Wanted: the load-side half of a crossed roller bearing's split outer ring, which also holds the output seal. Dimensions start at the rollers' plane, positive toward the load: thirty 5 x 4.8 mm rollers lie crossed on a 59 mm circle, and every second one presses it at 45° with up to 1.28 kN; the other half, 80 mm across, offers a 69.2 mm bore with its floor at 0 and a clamping face at 2.5 mm, with an O-ring of 67 x 0.8 mm to go between. Twelve M3 x 20 screws on 74 mm must reach 13 mm beyond the plane on the motor side, four M3 x 12 screws midway between neighbours must reach 5 mm beyond it, all with 5.5 mm heads; a 55 x 63 x 5 mm lip seal runs on the output, whose 58 mm part ends at 5.5 mm and whose face at 11.5 mm carries a wide rotating link. The bearing is greased, and output is 5,000 a year.

Every screw only passes through this half, so with no threads to protect it can be hardened right through to 60 HRC. It is turned from 100Cr6 tube and drilled first. Raceway, spigot, split face and seal seat are then ground in one holding, which keeps the seal true to the rollers.

The 69.19 mm spigot has 0.01 mm of play in the other half. Its nose stops 0.1 mm short of the floor, so the faces at 2.5 mm close first and fix the raceway's width. A step from 67 mm outward leaves the O-ring 0.6 mm of depth above that floor.

The screw face lies at 7 mm, which gives both screw lengths their reach. From there a 67 mm collar rises to 11 mm, staying 0.5 mm below the link. It leaves 0.75 mm to the screw heads and a 2 mm wall round the 63 mm seal seat, whose floor at 6 mm lets the 5 mm seal finish flush.

The model, in build123d:

```python
"""Rear outer ring."""

from math import sqrt
from build123d import *

NICK, EDGE, LEAD = 0.2, 0.3, 0.5  # radius at the spigot's root; chamfers of plain edges and of lead-ins
ROOT = 0.5  # radius at the collar's foot and in the seal seat
BODY_D = 80
ROLLER_D = 5
ROLLER_PCD = 59
RING_GAP = 1
PRELOAD = 0.003  # the closed raceway is so much narrower than its rollers, which are picked from grades of 0.001 after gauging it
VEE = (ROLLER_D - PRELOAD) / sqrt(2)  # half the diagonal of the square raceway
VEE_MOUTH = VEE - RING_GAP / 2
OUTER_ROOT_R = ROLLER_PCD / 2 + VEE
OUTER_BORE_R = (ROLLER_PCD + RING_GAP) / 2
HALF_T = 7  # from the rollers to each face of the outer ring
SPLIT_PILOT_D, SPLIT_Z, SPLIT_PLAY = 69.2, 2.5, 0.01  # the rear half's spigot sits in the front half, each ground with its raceway
NOSE_GAP = 0.1  # at the root of the V, so that the halves close under the screws
COLLAR_D, COLLAR_H = 67, 4
SEAL_D = 63
SEAL_W = 5
SEAL_FLOOR = HALF_T + COLLAR_H - SEAL_W
SCREW_PCD, SCREW_HOLE = 74, 3.4
BEARING_SCREW_COUNT = 12
JOINING_SCREW_COUNT = 4
JOINING_START = 75
BODY_GROOVE = (67, SPLIT_PILOT_D, 0.6)


def half_section(corners):
    """The sketch of a turned piece through corners (r, z); a third number chamfers that corner, or rounds it if negative."""
    with BuildSketch(Plane.XZ) as half:
        with BuildLine():
            Polyline(*[corner[:2] for corner in corners], close=True)
        make_face()
        for r, z, size in sorted((c for c in corners if len(c) == 3), key=lambda c: abs(c[2])):
            vertex = half.vertices().sort_by_distance((r, z))[0]
            if size > 0:
                chamfer(vertex, size)
            else:
                fillet(vertex, -size)
    return half.sketch


inside, _, depth = BODY_GROOVE  # the O-ring lies in a step on the spigot's nose
with BuildPart() as ring:
    revolve(half_section([
        (OUTER_ROOT_R - NOSE_GAP, NOSE_GAP),
        (inside / 2, NOSE_GAP),
        (inside / 2, depth),
        ((SPLIT_PILOT_D - SPLIT_PLAY) / 2, depth, EDGE),
        ((SPLIT_PILOT_D - SPLIT_PLAY) / 2, SPLIT_Z, -NICK),
        (BODY_D / 2, SPLIT_Z),
        (BODY_D / 2, HALF_T, LEAD),
        (COLLAR_D / 2, HALF_T, -ROOT),
        (COLLAR_D / 2, HALF_T + COLLAR_H, EDGE),
        (SEAL_D / 2, HALF_T + COLLAR_H, LEAD),
        (SEAL_D / 2, SEAL_FLOOR, -ROOT),
        (OUTER_BORE_R, SEAL_FLOOR, EDGE),
        (OUTER_BORE_R, VEE_MOUTH),
    ]), Axis.Z)
    with PolarLocations(SCREW_PCD / 2, BEARING_SCREW_COUNT):
        Hole(SCREW_HOLE / 2)
    with PolarLocations(SCREW_PCD / 2, JOINING_SCREW_COUNT, JOINING_START):
        Hole(SCREW_HOLE / 2)

result = ring.part
```
